- Plate round a robot's scent cup; carries the lid. 10 yearly.
- Datum: cup axis, top z 0, back +y.
- Crown: bore R31.25 to z −4, then R29 to −6.8. Hinge notch x ±15, back to y 40, floor z −10.6; 2.2 mm screw upward at y 36.5.
- Cup: rim R22, 1.2 thick; R20.2 to z −5.6; R15.5 below. Flat at x −18 below z −3.
- Lid: axis y 31.5, z −0.8; cheeks' inner faces x −11.5 and 3.5; opens 92°. Left, 2 mm pin; right, damper shaft 2.8 mm, flats 2.0, 2.75 long. Knuckle, lid shut: x ±14.5, y 24.3 to 38.9, down to z −5.2; its front slopes from y 24.3 at z 1.2 to y 30.4 at z −5.2; its heels, y 34.5 to 38.9, have their underside at z −1.4 and meet the stop.
- Spring between: 4 mm across, 7.1 long, fixed leg 6.5 long; 23.5 N mm.
- Shut lid's underside: z 1.2. Its 3 × 2 magnets at (±7.9, −25.8) start 0.8 higher; pull 1.9 N together.
- Lifter finger 4 × 3 mm, y −25.
- 2.2 mm screws from below: (±24.5, ±7.5).
- Scent oil.

Hinge, cup seat and catch must agree with each other, so one sintered PA12 piece carries them all; PA12 resists the oil, and paint closes its pores.

A rim of R31 rests on the crown's ledge. The cup hangs on a step 1.2 mm down, and a block beside its flat stops it turning.

At the back, a block fills the notch. Two lugs, 3.5 mm thick, stand between the lid's cheeks with 0.25 mm of play. The left one is drilled to 1.95 mm to grip the pin; the right one has a flatted socket for the damper. Between them a cradle and a slot for the spring's leg keep the spring on the axis until the pin is in. Sloping faces beside the lugs stop the lid at 92 degrees.

Two pips, 1.2 mm high, carry the shut lid, with a magnet flush in each, so 0.8 mm remains between the pairs. The finger's slot has 0.25 mm of play, which keeps most of the scent out of the body. The four screw holes beside the cup are blind.

CAD program (FreeCAD, mm):

```python
"""Deck. z = 0 is its top."""

import math
import FreeCAD as App
import Part
from FreeCAD import Vector

GAP = 0.25
SMALL_PILOT = 1.75
SMALL_DEPTH = 6
PIN_TIGHT = 1.95
LEAD_IN = 0.5
CUP_Y = 8
DECK_Z = 283.3
DECK_R = 31
DECK_T = 4
NECK_Z = 276.5
NECK_R = 29
CUP_OUTSIDE = [(22, 1.2), (20.2, 5.6), (15.5, 29.5)]  # radius, depth
CUP_FLAT, CUP_FLAT_DEPTH = 18, 3  # the flat that keys the cup
DECK_SCREW_X, DECK_SCREW_Y = 24.5, 7.5
MAGNET_T = 2
CATCH_POCKET = 3.3
CATCH_R, CATCH_ANGLE, PIP_D = 27, 17, 5.2  # a pair of N35 magnets, north up, to each side of the front: 110 N mm shut, 3.6 on the raised lifter
HINGE_Y, HINGE_Z, LID_OPEN = 39.5, 282.5, 92  # its spring holds it open against the stop
LID_GAP = 1.2  # air way between lid and deck
LID_CENTRE = CUP_Y - HINGE_Y
KNUCKLE_W = 29
KNUCKLE_ROOT = -7.2
CHEEK_T = 3
HEEL_L = 7.4
HEEL_UNDER = -0.6
LUG_R = 2.3
LUG_T = 3.5
BLOCK_H = 9.8
BLOCK_SCREW_Y = 44.5
DAMPER_D = 6
DAMPER_L = 11
DAMPER_SHAFT_D = 2.8
DAMPER_FLATS = 2
DAMPER_SHAFT_L = 2.75
CHEEKS = (CHEEK_T - KNUCKLE_W / 2, KNUCKLE_W / 2 - DAMPER_L)  # x of their inner faces; the right one holds the damper
LUGS = (CHEEKS[0] + GAP, CHEEKS[1] - GAP)  # x of their outer faces
SPRING_X = sum(LUGS) / 2
BLOCK_Z = HINGE_Z - BLOCK_H
COIL_WIRE = 0.6
COIL_R = 1.7
COIL_PITCH = 0.65
COIL_TURNS = 10
COIL_LEGS = (6.5, 5)
ROCKER_T = 4
FINGER_Y = -17
FINGER_W = 3


def sin(degrees):
    return math.sin(math.radians(degrees))


def cos(degrees):
    return math.cos(math.radians(degrees))


def polar(radius, degrees, x=0, y=0):
    return x + radius * cos(degrees), y + radius * sin(degrees)


def block(x0, x1, y0, y1, z0, z1):
    return Part.makeBox(x1 - x0, y1 - y0, z1 - z0, Vector(x0, y0, z0))


def turned(outline):
    """A solid of revolution about z from (radius, z) corners."""
    points = [Vector(r, 0, z) for r, z in outline]
    face = Part.Face(Part.makePolygon(points + points[:1]))
    return face.revolve(Vector(0, 0, 0), Vector(0, 0, 1), 360)


def pin_hole(diameter, depth):
    """A printed hole down from z = 0, with a lead-in."""
    return turned([(0, 0), (diameter / 2 + 0.3, 0), (diameter / 2, -0.3), (diameter / 2, -depth), (0, -depth)])


def rectangle(width, length, y, z):
    """A wire at height z, centred on (0, y)."""
    a, b = width / 2, length / 2
    return Part.makePolygon([Vector(-a, y - b, z), Vector(a, y - b, z), Vector(a, y + b, z),
                             Vector(-a, y + b, z), Vector(-a, y - b, z)])


DECK_SCREWS = [(x * DECK_SCREW_X, y * DECK_SCREW_Y) for x in (1, -1) for y in (1, -1)]
CATCHES = [polar(CATCH_R, 270 + side * CATCH_ANGLE) for side in (1, -1)]

under, half, (left, right) = NECK_Z - DECK_Z, KNUCKLE_W / 2 + GAP, LUGS
hinge = Vector(0, -LID_CENTRE, HINGE_Z - DECK_Z)


def hinge_prism(outline, x0, x1):
    """A prism along x from (y, z) corners about the hinge axis."""
    points = [hinge + Vector(x0, y, z) for y, z in outline]
    return Part.Face(Part.makePolygon(points + points[:1])).extrude(Vector(x1 - x0, 0, 0))


def hinge_rod(radius, x0, x1):
    """A cylinder on the hinge axis."""
    return Part.makeCylinder(radius, x1 - x0, hinge + Vector(x0, 0, 0), Vector(1, 0, 0))


(rim_r, rim_t), (seat_r, seat_t), (body_r, _) = CUP_OUTSIDE
deck = turned([(rim_r + GAP, 0), (DECK_R, 0), (DECK_R, -DECK_T), (NECK_R - GAP, -DECK_T), (NECK_R - GAP, under + 0.5), (NECK_R - GAP - 0.5, under),
               (body_r + GAP, under), (body_r + GAP, -seat_t - GAP), (seat_r + GAP, -seat_t - GAP), (seat_r + GAP, -rim_t), (rim_r + GAP, -rim_t)])
deck = deck.fuse(block(-rim_r, -CUP_FLAT - GAP, -10, 10, under, -CUP_FLAT_DEPTH - GAP))  # key for the cup's flat

# Hinge block: a well for the knuckle, stops for its heels, and two lugs
deck = deck.fuse(hinge_prism([(-9, -BLOCK_H), (HEEL_L + 0.8, -BLOCK_H), (HEEL_L + 0.8, 0), (-9, 0)], -half, half)).removeSplitter()
deck = deck.cut(hinge_prism([(KNUCKLE_ROOT + 0.4, -5), (0, -5), (0, 2), (KNUCKLE_ROOT + 0.4, 2)], -half - 0.1, half + 0.1))
heel_low, heel_high = -HEEL_L - 0.6, 2
stop_low, stop_high = [(HEEL_UNDER - z * cos(LID_OPEN)) / sin(LID_OPEN) for z in (heel_low, heel_high)]
heel = [(stop_low, heel_low), (HEEL_L + 2, heel_low), (HEEL_L + 2, heel_high), (stop_high, heel_high)]
for x0, x1 in ((-half - 0.1, left), (right, half + 0.1)):
    deck = deck.cut(hinge_prism(heel, x0, x1))
for x0, x1 in ((left, left + LUG_T), (right - LUG_T, right)):
    deck = deck.fuse(hinge_rod(LUG_R, x0, x1))
deck = deck.removeSplitter()

# Between the lugs a cradle and a socket for its leg keep the spring on the axis until the pin is in
deck = deck.cut(hinge_rod(COIL_R + COIL_WIRE / 2 + 0.1, left + LUG_T, right - LUG_T))
leg_x = SPRING_X - COIL_PITCH * (COIL_TURNS + (90 - LID_OPEN) / 360) / 2
leg_y = COIL_R + COIL_WIRE / 2
leg_depth = COIL_LEGS[0] + 0.2
deck = deck.cut(hinge_prism([(leg_y - 1.1, -leg_depth), (leg_y, -leg_depth), (leg_y, 0), (leg_y - 1.1, 0)], leg_x - 0.6, leg_x + 0.6))

pin = pin_hole(PIN_TIGHT, LUG_T)
pin.Placement = App.Placement(hinge + Vector(left, 0, 0), App.Rotation(Vector(0, 0, -1), Vector(1, 0, 0)))
deck = deck.cut(pin)

shaft_end = right + GAP - DAMPER_SHAFT_L - 0.2
flat = DAMPER_FLATS / 2 + 0.1
shaft = hinge_rod(DAMPER_SHAFT_D / 2 + 0.1, shaft_end, right).common(
    hinge_prism([(-flat, -DAMPER_D / 2), (flat, -DAMPER_D / 2), (flat, DAMPER_D / 2), (-flat, DAMPER_D / 2)], shaft_end, right))
deck = deck.cut(shaft)
deck = deck.cut(Part.makeCylinder(SMALL_PILOT / 2, SMALL_DEPTH, Vector(0, BLOCK_SCREW_Y - CUP_Y, BLOCK_Z - DECK_Z)))

# Two pips on which the shut lid rests, with a magnet of the catch flush in each
for x, y in CATCHES:
    deck = deck.fuse(Part.makeCylinder(PIP_D / 2, LID_GAP, Vector(x, y, 0)))
    deck = deck.cut(Part.makeCylinder(CATCH_POCKET / 2, MAGNET_T, Vector(x, y, LID_GAP - MAGNET_T)))

# Guide of the lifter's finger, close enough to keep the scent out of the body; screw holes
finger_y = FINGER_Y - CUP_Y
guide_w, guide_l = ROCKER_T + 2 * GAP, FINGER_W + 2 * GAP
deck = deck.cut(block(-guide_w / 2, guide_w / 2, finger_y - guide_l / 2, finger_y + guide_l / 2, under, 0))
mouth_w, mouth_l = guide_w + 2 * LEAD_IN, guide_l + 2 * LEAD_IN
inset = 2 * LEAD_IN * math.tan(math.radians(30))
deck = deck.cut(Part.makeLoft([rectangle(mouth_w, mouth_l, finger_y, under),
                               rectangle(mouth_w - 2 * inset, mouth_l - 2 * inset, finger_y, under + 2 * LEAD_IN)], True, True))
for x, y in DECK_SCREWS:
    deck = deck.cut(Part.makeCylinder(SMALL_PILOT / 2, -under - 1.2, Vector(x, y, under)))

result = deck.removeSplitter()
Part.show(result)
```
